A small servo gearmotor rolls the robot's gripper round through one pair of spur gears. You have the small gear.

Let z = 0 be the near end of its teeth, seen from the motor.
- Shaft: 6 mm round with two flats 4 mm apart, from z = -5 to z = 3.8. The motor's mounting plate ends at z = -6.
- Large gear: 36 teeth, module 1, 7 mm wide, at 26.5 mm centres.
- A plain bush, 8 mm bore and 6 long, stands at z = 8.5 to 14.5. Use it: the gearmotor's own bearings are too small for the tooth force.

Peak torque on this gear is 3.1 N m, in both directions. It runs greased in a closed case. We need 40 a year.

Centres of 26.5 mm with 36 teeth of module 1 leave 17 teeth. At peak they carry 3.1 / 0.0085 = 365 N, about 170 MPa at the root over 7 mm. Tempered 42CrMo4 bears that, so the pinion is turned, broached and hobbed with no hardening afterwards.

A set screw on a round shaft would work loose as the torque reverses. The bore therefore has both of the shaft's flats, 4.02 mm apart, and they drive. It goes right through, because a broach has to pass. An M3 set screw in the 14 mm hub only keeps the pinion on the shaft. The hub is 5 mm long and stays 1 mm off the motor's plate.

Beyond the teeth, a 7.96 mm journal runs to z = 14 and turns in the bush. The teeth are now held on both sides, and the bush, being nearer, takes the larger share of their force.

The part in CadQuery (millimetres):

```python
"""Roll pinion."""

import math
import cadquery as cq

ROLL_GEARS_MODULE, ROLL_GEARS_PINION, ROLL_GEARS_WIDE = 1, 17, 7
ROLL_GEARS_Z, ROLL_GEARS_BACKLASH = 128, 0.1
ROLL_BUSH_BORE, ROLL_BUSH_LONG, ROLL_BUSH_PLAY = 8, 6, 0.04  # ISO 3547; it bears the free end of the roll's pinion
ROLL_BEARINGS_Z = (138, 168)
SMALL_MOTOR_SHAFT = 6
TANG = 4
LEAD = 0.5


def sin(degrees):
    return math.sin(math.radians(degrees))


def cos(degrees):
    return math.cos(math.radians(degrees))


def double_d(d, flats):
    """A round with two flats, which lie across y."""
    x, y = math.sqrt(d**2 - flats**2) / 2, flats / 2
    return (
        cq.Sketch()
        .segment((-x, -y), (x, -y))
        .arc((x, -y), (d / 2, 0), (x, y))
        .segment((x, y), (-x, y))
        .arc((-x, y), (-d / 2, 0), (-x, -y))
        .assemble()
    )


def flank(module, teeth, backlash):
    """One side of a 20 degree involute tooth from root to tip: (radius, angle from the tooth's middle in degrees)."""
    r, tip, root = module * teeth / 2, module * (teeth / 2 + 1), module * (teeth / 2 - 1.25)
    base = r * cos(20)

    def roll(at):
        a = math.acos(min(base / at, 1))
        return math.degrees(math.tan(a) - a)

    half = math.degrees((math.pi * module - 2 * backlash) / (4 * r)) + roll(r)
    radii = [base + (tip - base) * (k / 4) ** 1.4 for k in range(5)]
    return [(root, half)] + [(at, half - roll(at)) for at in radii]


def tooth_gap(module, teeth, backlash, wide):
    """The space between two teeth of a spur gear; it lies on +x."""
    side = [(r * cos(180 / teeth - a), r * sin(180 / teeth - a)) for r, a in flank(module, teeth, backlash)]
    other = [(x, -y) for x, y in side]
    beyond = side[-1][0] + module / 2
    return (
        cq.Workplane("XY")
        .moveTo(*side[0])
        .lineTo(*side[1])
        .spline(side[2:], includeCurrent=True)
        .lineTo(beyond, side[-1][1])
        .lineTo(beyond, other[-1][1])
        .lineTo(*other[-1])
        .spline(other[-2:0:-1], includeCurrent=True)
        .lineTo(*other[0])
        .close()
        .extrude(wide)
    )


GEARCASE_FLOOR = ROLL_BEARINGS_Z[0] - 1.5
PINION_HUB, PINION_BORE = 5, (SMALL_MOTOR_SHAFT + 0.02, TANG + 0.02)
PINION_END = GEARCASE_FLOOR + ROLL_BUSH_LONG - 0.5 - ROLL_GEARS_Z


def roll_pinion_blank():
    tip, r = ROLL_GEARS_MODULE * (ROLL_GEARS_PINION / 2 + 1), (ROLL_BUSH_BORE - ROLL_BUSH_PLAY) / 2
    return (
        cq.Workplane("XZ")
        .polyline([
            (0, -PINION_HUB),
            (7 - 0.3, -PINION_HUB),
            (7, -PINION_HUB + 0.3),
            (7, 0),
            (tip, 0),
            (tip, ROLL_GEARS_WIDE),
            (r, ROLL_GEARS_WIDE),
            (r, PINION_END - LEAD),
            (r - LEAD, PINION_END),
            (0, PINION_END),
        ])
        .close()
        .revolve(360, (0, 0, 0), (0, 1, 0))
    )


def make_roll_pinion():
    """Both flats of the motor's shaft drive it; the set screw only keeps it on. Its journal takes most of the teeth's force off the motor's bearings"""
    bore = (
        cq.Workplane("XY", origin=(0, 0, -PINION_HUB))
        .placeSketch(double_d(*PINION_BORE))
        .extrude(PINION_HUB + PINION_END)
    )
    pinion = roll_pinion_blank().cut(bore)

    gap = tooth_gap(ROLL_GEARS_MODULE, ROLL_GEARS_PINION, ROLL_GEARS_BACKLASH, ROLL_GEARS_WIDE)
    for k in range(ROLL_GEARS_PINION):
        pinion = pinion.cut(gap.rotate((0, 0, 0), (0, 0, 1), 360 * k / ROLL_GEARS_PINION))

    set_screw = cq.Workplane("XZ", origin=(0, 7, -PINION_HUB / 2)).circle(3 / 2).extrude(6)
    return pinion.cut(set_screw)


result = make_roll_pinion()
```
